In a fuse's striker, a thin wire under tension holds a spring compressed. When the fuse blows, current must run along the whole wire and melt it, so the wire must not touch the metal housing at its anchored end. Your part keeps them apart and takes the wire's pull.

Work from the outside of the housing's floor. The floor is 1.5 mm thick with a 5.2 mm hole, and the housing is 16 mm across. On its inner side stands the spring, 5.4 mm inside, which needs centring. The wire is 0.4 mm thick, on the axis, and is threaded by hand. A steel sleeve, 2 mm across, is crimped on it and bears on your part 3 mm outside the floor.

The pull is 79 N, held for years at up to 200 °C. Sand lies all round. Make 20,000 a year.

A lasting load at 200 °C would make most plastics creep, and the part must insulate, so I choose steatite. It is dry pressed and fired, which asks for a shape without undercuts and for generous play.

The plug is a disc 10 mm across and 3 mm thick with a 5 mm spigot. The disc's shoulder bears on the floor, so the wire's pull only presses the two together. The spigot is 4 mm long: it passes through the floor and stands 2.5 mm into the spring, with 0.2 mm of play a side.

A 1 mm hole is easy to thread with the 0.4 mm wire, and still leaves the sleeve a ring of 2.36 mm² to bear on. 79 N gives 34 MPa there, in compression, which suits a ceramic. Both end rims have 0.4 mm chamfers against chipping.

The model, in FreeCAD:

```python
"""Base plug. Insulates the holding wire from the housing; its spigot centres the spring."""

import FreeCAD as App
import Part
from FreeCAD import Vector

PLUG_D, PLUG_L, PLUG_HOLE, PLUG_CHAMFER, SPIGOT_D, SPIGOT_L = 10, 3, 1, 0.4, 5, 4

plug = Part.makeCylinder(PLUG_D / 2, PLUG_L, Vector(0, 0, -PLUG_L))
plug = plug.fuse(Part.makeCylinder(SPIGOT_D / 2, SPIGOT_L)).removeSplitter()

# The outer rims at the two ends
rims = [e for e in plug.Edges
        if abs(e.CenterOfMass.z + PLUG_L) < 1e-4 or abs(e.CenterOfMass.z - SPIGOT_L) < 1e-4]
plug = plug.makeChamfer(PLUG_CHAMFER, rims)

plug = plug.cut(Part.makeCylinder(PLUG_HOLE / 2, PLUG_L + SPIGOT_L + 2, Vector(0, 0, -PLUG_L - 1)))

result = plug
Part.show(result)
```
